- Job: holds one side end of the plastic skirt round the front of a driverless pallet truck.
- Datum: the axis of the M8 screw that comes in horizontally from outside.
- The skirt's wall is 5 mm thick and its inner face is vertical, square to the screw. A steel sleeve of 12 mm in the wall carries the screw's force and bears on the lug at that face.
- The screw reaches 10.8 mm past the face.
- The truck's steel deck, 15 mm thick, has its underside 21 mm above the axis. Its edge lies about 4 mm inboard of the skirt's inner face.
- Load: the screw's clamping force, and kicks of 300 N at the screw.
- Indoors, dry. 600 a year.

The lug has to bring a thread down from the deck to the screw, and stay put when someone kicks the skirt. A small piece of 8 mm S235 plate does both. It is laser cut, and its M8 thread is made in a jig.

With 8 mm of thickness the thread is as long as the screw is thick, and the screw still comes through by 2.8 mm. The thickness also suits the weld. The inner half of the top edge lies under the deck, and the outer half stands past the deck's edge, which leaves a step for a fillet.

The lug is 24 wide, so the 12 mm sleeve bears fully on it. It runs 14 below the screw. A kick of 300 N at 21 mm bends it with 6.3 N m, or 25 N/mm².

The part in CadQuery (millimetres):

```python
"""Skirt lug, drawn flat: z is the screw's axis, and y points up to the deck."""

import cadquery as cq

SKIRT_SIDE_SCREW = (77, 284)
FRAME_T = 8
DECK_Z = 305

lug = (
    cq.Workplane("XY")
    .moveTo(-12, -14)
    .lineTo(12, -14)
    .lineTo(12, DECK_Z - SKIRT_SIDE_SCREW[1])
    .lineTo(-12, DECK_Z - SKIRT_SIDE_SCREW[1])
    .close()
    .moveTo(0, 0)
    .circle(8 / 2)
    .extrude(FRAME_T)
)

result = lug
```
